This plate fixes a side bracket to the flat flank of a robot's elbow housing. Origin: the rear of two M8 threads in that flank; the other is 116 mm ahead at the same height. The flat ends about 16 mm above that front thread, where the housing rounds off.

Two 10 mm aluminium plates stand edge-on against its outer face and become one piece with it. One is upright, 110 to 120 ahead, from 130 below to 22 below. The other is level, 22 to 12 below, from 106 to 138 ahead.

Keep clear a gauge hole 101 straight below the origin, and an oil plug 175 ahead and 43 below, with 9 mm round its centre.

When the elbow is folded right back, the robot's cast lower arm lies over the plate's rear part, up to 78 ahead. Its face is then 13 mm from the flank at 26 above the origin, and about 15.5 mm at the rear screw. Rubber blocks on the arm come closer, but only within 200 mm of the elbow's axis, which lies 30 behind and 298 below the origin.

The bracket and its tube coil weigh about 5.5 kg, centred 230 mm out from the flank. Reckon with three times that in motion. Spray all round. 300 robots a year, one plate each.

The bracket pulls outward with 3 × 5.5 × 9.81 × 0.23 = 37 N m. Only two screws hold it, both near the top, so the plate needs a foot low down to push against. I give it an L shape: a 48 mm band along the screws and a leg 32 mm wide that reaches 132 mm below them. The two M8 screws then share 37 / 0.132 = 280 N, or 37 / 0.016 = 2.3 kN when the load reverses: it comes in by the front screw, where the top edge overhangs and the flat ends 16 mm up. One M8 screw of class 8.8 bears about 20 kN.

The leg lies behind the upright plate and leaves at least 10 mm on either side for a weld. Between leg and band the corner is open, so the gauge hole stays free. The band ends 142 mm ahead, short of the oil plug.

The screws have low button heads, which stand 14.4 mm from the flank and pass the arm by about 1 mm. A cap head would stand at 18 mm and strike it. As 1 mm is little beside a cast face, fold each new robot's elbow back slowly the first time, and grind the arm there if the gap is under 0.5 mm.

The plate is 10 mm aluminium 5052, like the plates welded to it, which suits welding and water. It is laser-cut, drilled with two 9 mm holes and tumbled.

The part in build123d (millimetres):

```python
"""Mount plate, lying flat: X is up and Y ahead on the robot, both from the elbow's axis, and Z = 0 is the face on the flank.
The brief's origin, the rear thread, is at X 298, Y 30. In the robot's own axes X points ahead, Y left and Z up."""

import math
from collections import namedtuple
from build123d import *

PITCH = {3: 0.5, 4: 0.7, 5: 0.8, 6: 1, 8: 1.25, 10: 1.5, 12: 1.75, 16: 2}
CLEARANCE = {3: 3.4, 4: 4.5, 5: 5.5, 6: 6.6, 8: 9, 10: 11, 12: 13.5, 16: 18}
COUNTERBORE = {4: 8, 5: 10, 6: 11, 8: 15, 10: 18, 12: 20, 16: 34}
DRILL_POINT = 0.3  # of the diameter
CUT = Mode.SUBTRACT


def on_y(x=0, y=0, z=0):
    """Faces left; its own axes are Z and X."""
    return Plane((x, y, z), (0, 0, 1), (0, 1, 0)).location


SIDE = Plane.XZ.location  # faces right; its own axes are X and Z
HERE = Location()


def up(z):
    return Pos(0, 0, z)


def rounding(a, b, c, radius):
    """Start, middle and end of the arc in the corner b."""
    u, v = (a - b).normalized(), (c - b).normalized()
    half = math.acos(max(-1, min(1, u.dot(v)))) / 2
    leg = radius / math.tan(half)
    return [b + u * leg, b + (u + v).normalized() * (radius / math.sin(half) - radius), b + v * leg]


def outline(points):
    """A closed outline through (u, v) or (u, v, corner radius)."""
    at = [Vector(*p[:2]) for p in points]
    turns = [rounding(at[k - 1], at[k], at[(k + 1) % len(at)], p[2]) if p[2:] and p[2] else [at[k]] for k, p in enumerate(points)]
    edges = []
    for this, following in zip(turns, turns[1:] + turns[:1]):
        if len(this) == 3:
            edges.append(Edge.make_three_point_arc(*this))
        if (following[0] - this[-1]).length > 1e-6:
            edges.append(Edge.make_line(this[-1], following[0]))
    return Wire(edges)


def prism(points, z0, z1, at=HERE, mode=Mode.ADD):
    extrude(at * up(z0) * Face(outline(points)), amount=z1 - z0, dir=Plane(at).z_dir, mode=mode)


def section(profile):
    return SIDE * Face(outline([(p[0] / 2, *p[1:]) for p in profile]))


def disc(diameter, z0, z1, at=HERE, mode=Mode.ADD):
    with Locations(at * up((z0 + z1) / 2)):
        Cylinder(diameter / 2, abs(z1 - z0), mode=mode)


Screws = namedtuple("Screws", "d length grip seats sink standard")
HOLE_TABLE = []  # every hole of the pieces built so far, as on a drawing


def screws(d, length, grip, face, spots=((0, 0),), sink=0, standard="ISO4762"):
    """Heads bear on the face; grip is what they clamp, sink the depth of their counterbore."""
    return Screws(d, length, grip, [face * Pos(*s) for s in spots], sink, standard)


def drilled(mouths, shape, own, **sizes):
    mouths = [own.inverse() * m for m in mouths]
    tool = Solid.revolve(section([(d, -z) for d, z in shape]), 360, Axis.Z)
    add([m * tool for m in mouths], mode=CUT)
    HOLE_TABLE.extend({"at": tuple(m.position), "along": tuple(-Plane(m).z_dir), **sizes} for m in mouths)


def plain_holes(mouths, d, depth, own=HERE):
    drilled(mouths, [(0, 0), (d, 0), (d, depth), (0, depth + DRILL_POINT * d)], own, d=d, depth=depth)


def spot_faces(seats, d, depth, own=HERE):
    drilled([s * up(depth) for s in seats], [(0, 0), (d, 0), (d, depth), (0, depth)], own, d=d, depth=depth, flat=True)


def clearance_holes(s, own=HERE):
    d, depth = CLEARANCE[s.d], s.grip + 0.5
    if s.sink:
        spot_faces(s.seats, COUNTERBORE[s.d], s.sink, own)
    if s.standard == "ISO10642":
        head = round(2.24 * s.d, 1)
        drilled(s.seats, [(0, 0), (head, 0), (d, (head - d) / 2), (d, depth), (0, depth + DRILL_POINT * d)], own, d=d, depth=depth, countersink=head)
    else:
        plain_holes(s.seats, d, depth, own)


def thread_holes(mouths, d, thread, depth, own=HERE, pitch=None):
    pitch = pitch or PITCH[d]
    core = round(d - pitch + 0.01, 1)
    drilled(mouths, [(0, 0), (d, 0), (d, thread), (core, thread), (core, depth), (0, depth + DRILL_POINT * core)], own,
            d=core, depth=depth, tap=d, tap_depth=thread, pitch=pitch)


def thread_length(s):
    return math.ceil(s.length - s.grip + 1.5 * PITCH[s.d])


def tapped_holes(s, own=HERE, through=0):
    thread = through + 2 * PITCH[s.d] if through else thread_length(s)
    thread_holes([seat * up(-s.grip) for seat in s.seats], s.d, thread, thread + 2 * PITCH[s.d], own)


HOUSING_LEFT = 120
MOUNT_THICKNESS = 10
MOUNT_SCREWS = screws(8, 25, MOUNT_THICKNESS, on_y(y=HOUSING_LEFT + MOUNT_THICKNESS), [(298, 30), (298, 146)], standard="ISO7380")
Plate = namedtuple("Plate", "at thickness outline cutouts")
MOUNT_PLATE = Plate(on_y(y=HOUSING_LEFT), MOUNT_THICKNESS, [(324, 10, 3), (324, 172, 3), (274, 172, 3), (274, 160, 3), (166, 160, 3), (166, 128, 3), (276, 128, 4), (276, 10, 3)], [])
plate = MOUNT_PLATE
clear = [MOUNT_SCREWS]
tapped = ()
plain = ()
edge = 0

with BuildPart() as part:
    prism(plate.outline, 0, plate.thickness)
    if edge:
        fillet(part.edges().filter_by(Plane.XY), edge)
    for cutout in plate.cutouts:
        prism(cutout, 0, plate.thickness, mode=CUT)
    for pattern in clear:
        clearance_holes(pattern, plate.at)
    for pattern in tapped:
        tapped_holes(pattern, plate.at, plate.thickness)
    for u, v, d in plain:
        disc(d, 0, plate.thickness, Pos(u, v), CUT)

result = part.part
```
